- Ties the two track frames of an 8 t crawler together and carries the machine built on top.
- Between: two upright flange plates, whose facing sides are 658 mm apart. Each offers an area 164 wide and 204 high, centred 330 mm above the ground, with a 100 x 66 opening inside it. The washers of the flange's M20 bolts reach into it from both sides, to 77.5 mm from its middle.
- Supports: the tracks' centres, 970 mm apart.
- Load: 61.8 kN from the host. There are three such members, but one may have to carry everything at its middle.
- The host is welded or bolted on differently for each order, so it needs a flat top, no higher than 500 mm.
- Stones 200 mm high must pass underneath.
- Water gets in through the flanges' openings.
- Needed: 600 a year.

With all the load at mid-span the bending moment is 61.8 x 0.97 / 4 = 15 kN m. A closed section suits it, because one track riding up on a stone also twists the member.

I take 140 x 180 x 6 hollow section in S355, upright. Its modulus is about 186 cm³, so the worst stress is 81 MPa; doubled for shocks it is still under half of yield. Centred at 330 mm, its underside stands at 240 and its flat top at 420, inside both limits. The flange areas leave 12 mm above and below for a weld, but only 7.5 mm at the sides, beside the washers; a fillet of 6 mm leg fits there.

The piece is sawn square to 658 mm, and needs no other shaping except drains. Two 10 mm holes in the underside, 25 mm from the ends, let water out. The bending moment there is little over a third of that at mid-span.

The part in build123d (millimetres):

```python
"""Crossbeam. It lies along z, with y up; the origin is its middle, 330 mm above the ground."""

from build123d import *

GAUGE = 970
BEAM_W = 230
WALL_V = BEAM_W / 2
CROSS_W = 140
CROSS_H = 180
CROSS_WALL = 6
CROSS_R = 12
SEAT_T = 23
FLANGE_T = 18
DRAIN_D, DRAIN_IN = 10, 25  # holes in the underside, and their distance from the ends
CROSS_END = GAUGE / 2 - WALL_V - SEAT_T - FLANGE_T


def box_section(width, height, wall, radius):
    with BuildSketch() as section:
        RectangleRounded(width, height, radius)
        RectangleRounded(width - 2 * wall, height - 2 * wall, radius - wall, mode=Mode.SUBTRACT)
    return section.sketch


with BuildPart() as beam:
    extrude(box_section(CROSS_W, CROSS_H, CROSS_WALL, CROSS_R), CROSS_END, both=True)
    with Locations(*[Pos(0, -CROSS_H / 2, way * (CROSS_END - DRAIN_IN)) * Rot(90, 0, 0) for way in (-1, 1)]):
        Hole(DRAIN_D / 2, 2 * CROSS_WALL)

result = beam.part
```
